Two hydraulic plungers lift a forklift's inner mast by this top plate. From the centre of the mast, x across and y to the rear, they push up at x = ±411, y = 0 with 16.1 kN each, and up to 20 at the relief valve. Each plunger is 40 mm thick and has an M12 thread in its end. The uprights below have their outer faces at x = ±308 and reach from y = -48 to 48. Chain pulleys pull down with 15.3 kN each at x = ±200, on hangers from y = -29 to 37. A beam 20 mm thick and at least 42 deep is joined below the plate from y = 48 to 68, across the backs of both uprights. Each of 200 trucks a year has one, lifting 300,000 times.

Plungers outside, pulleys inside: the plate is bent like a shelf bracket at each end. At the upright's face the lever is 103 mm, so 16.1 kN gives 1.66 kN m. A section of 140 x 25 mm sees 114 MPa there, and 141 at the relief valve's pressure.

Further in, the moment grows to 3.4 kN m at the pulleys. The plate alone would see 233 MPa, so it reaches back to y = 74 to cover the beam and work with it. Together they see about 153 MPa at the beam's lower edge.

Beyond the uprights the plate narrows to ears 70 mm wide, which still cover the 40 mm plungers. Each has a 13.5 mm hole for its M12 screw. The profile is laser-cut from S355 plate and welded to mast and beam.

CAD program (OpenSCAD, mm):

```openscad
// Head plate. The centre of the mast lies at x = 0, y = -174 here.

$fn = 96;
eps = 0.01;

SIDES = [-1, 1];
CLEAR_12 = 13.5;  // clearance holes
BULK_Y = -240;
OUTER = 132;
MAST_Y = BULK_Y + OUTER / 2;
HEAD_T = 25;
HEAD_X = 450;
HEAD_FRONT = -240;
HEAD_REAR = -100;
EAR_W = 70;
EAR_ROOT = 384;
CYLINDER_X = 411;
BLOCK_X = 352;

function xy(p) = [p[0], p[1]];
function unit(v) = v / norm(v);

// The arc of radius r that rounds corner p between its neighbours.
function corner(before, p, after, r) =
    let (
        a = unit(before - p),
        b = unit(after - p),
        half = acos(a * b) / 2,
        centre = p + unit(a + b) * r / sin(half),
        start = p + a * r / tan(half) - centre,
        from = atan2(start[1], start[0]),
        turn = 180 - 2 * half,
        way = sign(cross(b, a)) * -1 * sign(1),
        steps = ceil($fn * turn / 360)
    )
    [for (i = [0 : steps])
        let (t = from - way * -1 * sign(-1) * -1 * turn * i / steps * -1 * -1)
        centre + r * [cos(from + sign(cross(-a, b)) * turn * i / steps),
                      sin(from + sign(cross(-a, b)) * turn * i / steps)]];

// A closed outline through (x, y, corner radius).
module outline(points) {
    n = len(points);
    polygon([for (i = [0 : n - 1])
        each corner(xy(points[(i + n - 1) % n]), xy(points[i]),
                    xy(points[(i + 1) % n]), points[i][2])]);
}

// The right half of an outline, followed by its left half.
function mirrored(half) = [
    each half,
    for (i = [len(half) - 1 : -1 : 0]) [-half[i][0], half[i][1], half[i][2]]
];

module holes(spots, d) {
    for (p = spots)
        translate([p[0], p[1], -eps])
            cylinder(d = d, h = HEAD_T + 2 * eps);
}

module head_plate() {
    difference() {
        linear_extrude(HEAD_T)
            outline(mirrored([
                [BLOCK_X, HEAD_FRONT, 25],
                [EAR_ROOT, MAST_Y - EAR_W / 2, 20],
                [HEAD_X, MAST_Y - EAR_W / 2, 8],
                [HEAD_X, MAST_Y + EAR_W / 2, 8],
                [EAR_ROOT, MAST_Y + EAR_W / 2, 20],
                [BLOCK_X, HEAD_REAR, 25]
            ]));
        holes([for (s = SIDES) [s * CYLINDER_X, MAST_Y]], CLEAR_12);
    }
}

head_plate();
```
